- Feeds sump oil into the hollow, upright shaft of a sealed compressor, which lifts it to the bearings by spinning at 3,400 rpm on 60 Hz mains, and at about 2,830 rpm on 50 Hz.
- Datum: the shaft's lower end face, heights in mm.
- The shaft's bore is 9.8, opened to 10 over the lowest 7. It feeds bearings through side holes at 15, 39, 61 and 83 up; a hole at 112 vents gas. A strip sprung into the bore, from 6 to 46 up, takes the oil round with the shaft.
- Round this end the shaft is a ground journal, 21.97 across, in a plain bearing with only 0.03 play. It must keep its size.
- The sump's floor lies 6 below the datum, and oil must reach the inlet freely. In running, the oil stands 74 above the datum.
- The part turns with the shaft and can never be reached again once the capsule is welded.
- Surroundings: oil and helium, up to 110 °C.
- 400 a year.

Oil climbs a spinning tube only if it enters nearer the axis than the wall it is flung against. The pickup is therefore a stopper with a 5 mm mouth under the shaft's 9.8 bore. At 3,400 rpm, or 356 rad/s, the head is 356² x (0.0049² - 0.0025²) / (2 x 9.81) = 0.115 m. That reaches the highest feed hole, 83 up, even with the sump nearly empty. On 50 Hz, at 2,830 rpm or 296 rad/s, the head is only 0.0795 m, and that hole lies 85.5 mm above the mouth. The oil must then stand at least 6 mm over the mouth; in running it stands 76 over it.

It is turned from free-cutting steel, since it carries almost no load.

- **Spigot:** 10.04 across and 6 long, pressed into the 10 seat with 0.04 interference. It needs no thread or glue that could come loose in the closed capsule.
- **Thin wall:** the spigot is bored out to 8.5, which leaves a wall of 0.77. It gives way in the press, where a thick one would swell the journal more and eat into its 0.03 play.
- **Collar:** 14 across and 2.5 thick, it stops against the shaft's end. It leaves 3.5 above the sump's floor for oil to flow in.

The part in build123d (millimetres):

```python
"""Oil pickup. Its mouth is narrower than the shaft's bore, so that the spinning oil climbs. Its spigot is thin, so that it gives in the press, and the journal round it keeps its size."""

from math import radians, tan
from build123d import *

Z = Vector(0, 0, 1)
CUT, UPWARD = Mode.SUBTRACT, (Align.CENTER, Align.CENTER, Align.MIN)
SHRINK = 0.04
EDGE = 0.5
PICKUP_D = 14
PICKUP_COLLAR = 2.5
PICKUP_L = 6
PICKUP_MOUTH = 5
PICKUP_BORE = 8.5
PICKUP_SEAT = (10, 7)


def aim(at, along, across=None):
    """A place whose z lies along a direction."""
    return Plane(at, x_dir=across, z_dir=along).location


def rod(at, along, d, length, mode=Mode.ADD):
    with Locations(aim(at, along)):
        Cylinder(d / 2, length, align=UPWARD, mode=mode)


def drill(at, along, d, depth):
    rod(at, along, d, depth, CUT)


def blind_hole(bottom, outward, d, depth, point=118):
    """A drilled hole with the point of its drill."""
    drill(bottom, outward, d, depth)
    with Locations(aim(bottom, -outward)):
        Cone(d / 2, 0, d / 2 / tan(radians(point / 2)), align=UPWARD, mode=CUT)


def steps(start, *rows):
    """Lengths one after the other along z: (diameter, length), or (size, length, function that makes the form)."""
    for size, length, *form in rows:
        (form[0] if form else rod)((0, 0, start), Z, size, length)
        start += length


with BuildPart() as p:
    steps(-PICKUP_COLLAR, (PICKUP_D, PICKUP_COLLAR), (PICKUP_SEAT[0] + SHRINK, PICKUP_L))
    chamfer(p.edges().sort_by(Axis.Z)[-1], EDGE)
    Hole(PICKUP_MOUTH / 2)
    blind_hole((0, 0, 0), Z, PICKUP_BORE, PICKUP_L, point=140)

result = p.part
```
